Cover a pressed steel plier handle so that it is soft and does not slip in an oily hand squeezing with 300 N. There are two per tool, 40,000 a year.

The handle is an open trough of 1.5 mm sheet. From its front rivet, x runs to the end and z to the palm. Its outer sections, as x / top of back / back radius / opening angle of each wall, are:
32 / 11.3 / 4.2 / 1.5°; 42 / 12.9 / 6.3 / 3°; 55 / 14.3 / 8.3 / 5°; 70 / 14.6 / 9.3 / 6°; 85 / 14.1 / 9.6 / 6°; 100 / 12.8 / 9.5 / 7°; 113 / 10.8 / 9.4 / 8°; 124 / 8.6 / 9.4 / 9°.

The last section leans 10°, and a round end closes the trough behind it. The rim is at z = −3.4. Keep the steel bare in front of x = 32. The fingers curl over the rim, so no steel edge may show there. Stay above z = −7.

Soft PVC gives under the fingers and holds in an oily hand. It is moulded straight over the steel, which needs no glue and leaves nothing to slide off.

The skin is 1.2 mm thick and follows the trough outside and inside, so the two layers join round the rim and lock the grip on. Under the rim the PVC ends at z = −4.6, with its edges rounded to 1.5 mm where the fingers curl over. At x = 32 it stops in a square step, a clean line for the mould to close on.

In the mould, the shell must not sink as the plastic flows in. Three pairs of 2.5 mm pins hold it from the hollow side, at x = 60, 88 and 116. They leave six small holes, all inside the trough, where the palm never touches them.

The part in FreeCAD (millimetres):

```python
"""Grip."""

from math import cos, radians, sin, tan

import FreeCAD as App
import Part
from FreeCAD import Vector

PLATE = 3
NECK_PLAY = 0.2
SHEET, SKIN, LIP_R = 1.5, 1.2, 1.5
NECK_FRONT, NECK_END, NECK_SLOPE = -4, 23, 4
NECK_BACK, NECK_RIM = 8.6, -5.6
NECK_HALF = (PLATE + NECK_PLAY) / 2 + SHEET
MOUTH, RIM = 32, -3.4
TRIM_EXCESS = 0.1  # left on the shell's rim by trimming and buried in the vinyl
TROUGH = [(26, 10.5, 3.3, 0.5), (32, 11.3, 4.2, 1.5), (42, 12.9, 6.3, 3), (55, 14.3, 8.3, 5), (70, 14.6, 9.3, 6),
          (85, 14.1, 9.6, 6), (100, 12.8, 9.5, 7), (113, 10.8, 9.4, 8), (124, 8.6, 9.4, 9)]  # x, back, radius, draft
END_TILT = 10
SUPPORT_XS, SUPPORT_Y, SUPPORT_D = (60, 88, 116), 3.5, 2.5  # pins bear the shell in the mould and leave holes in the hollow


def polar(radius, angle):
    return radius * cos(radians(angle)), radius * sin(radians(angle))


def neck(x, level):
    """Height at x of a line that rises with the shell's neck."""
    return level + x * tan(radians(NECK_SLOPE))


NECK_ROW = (NECK_END, neck(NECK_END, NECK_BACK), NECK_HALF, 0)
SHELL_SIDE = [(NECK_FRONT, neck(NECK_FRONT, NECK_RIM)), (MOUTH, RIM),
              (150, RIM), (150, 30), (NECK_FRONT - 3, 30)]
MOUTH_R = 100
TROUGH_FOOT = -12


def u_section(x, back, radius, draft, grow, tilt=0, half=False):
    """Section across a handle: a round back, and walls that open toward the rim."""
    outer = radius + grow
    shoulder_x, shoulder_y = polar(outer, draft)
    depth = back - radius - TROUGH_FOOT
    foot = shoulder_x + (depth + shoulder_y) * tan(radians(draft))
    origin = Vector(x, 0, back - radius)
    up = Vector(sin(radians(tilt)), 0, cos(radians(tilt)))

    def at(across, height):
        return origin + Vector(0, across, 0) + up * height

    if half:
        top = at(0, outer)
        shoulder = at(-shoulder_x, shoulder_y)
        arc = Part.Arc(top, at(*polar(outer, 135 - draft / 2)), shoulder)
        walls = Part.makePolygon([shoulder, at(-foot, -depth), at(0, -depth), top])
    else:
        left, right = at(-shoulder_x, shoulder_y), at(shoulder_x, shoulder_y)
        arc = Part.Arc(left, at(0, outer), right)
        walls = Part.makePolygon([right, at(foot, -depth), at(-foot, -depth), left])
    return Part.Wire([arc.toShape()] + walls.Edges)


def trough(grow):
    """The solid that the shell's outer face bounds, grown by so much, down past the rim."""
    sections = [u_section(*row, grow) for row in [NECK_ROW] + TROUGH[:-1]] + [u_section(*TROUGH[-1], grow, END_TILT)]
    body = Part.makeLoft(sections, True, False, False, 8)
    x, back, radius, _ = TROUGH[-1]
    axis = Vector(sin(radians(END_TILT)), 0, cos(radians(END_TILT)))
    end = Part.Face(u_section(*TROUGH[-1], grow, END_TILT, half=True)).revolve(Vector(x, 0, back - radius), axis, 180)
    return body.fuse(end)


def make_handle_shell():
    """The shell from the neck's end back, with the excess on its rim."""
    front, mouth, *others = [Vector(x, -30, z - TRIM_EXCESS) for x, z in SHELL_SIDE]
    turn = (mouth - front).getAngle(Vector(1, 0, 0))
    reach = MOUTH_R * tan(turn / 2)
    start = mouth - Vector(cos(turn), 0, sin(turn)) * reach
    end = mouth + Vector(reach, 0, 0)
    middle = end + Vector(-MOUTH_R * sin(turn / 2), 0, MOUTH_R * (cos(turn / 2) - 1))
    arc = Part.Arc(start, middle, end).toShape()
    side = Part.Wire([arc] + Part.makePolygon([end] + others + [front, start]).Edges)
    room = Part.Face(side).extrude(Vector(0, 60, 0))
    return trough(0).common(room).cut(trough(-SHEET))


def grip_body():
    """The grip with the shell's room still filled."""
    room = Part.makeBox(120, 60, 40, Vector(MOUTH, -30, RIM - SKIN))
    body = trough(SKIN).common(room).cut(trough(-SHEET - SKIN)).Solids[0]
    bottom = min(body.Faces, key=lambda face: face.CenterOfMass.z)
    lips = [edge for edge in bottom.Edges if edge.CenterOfMass.x > MOUTH + 0.01]
    return body.makeFillet(LIP_R, lips)


def support_pins():
    """Pairs of pins that rise through the hollow to the shell."""
    pins = [
        Part.makeCylinder(SUPPORT_D / 2, 40, Vector(x, side * SUPPORT_Y, -20))
        for x in SUPPORT_XS
        for side in (1, -1)
    ]
    return Part.makeCompound(pins).common(trough(-SHEET / 2))


result = grip_body().cut(make_handle_shell()).cut(support_pins())
Part.show(result)
```
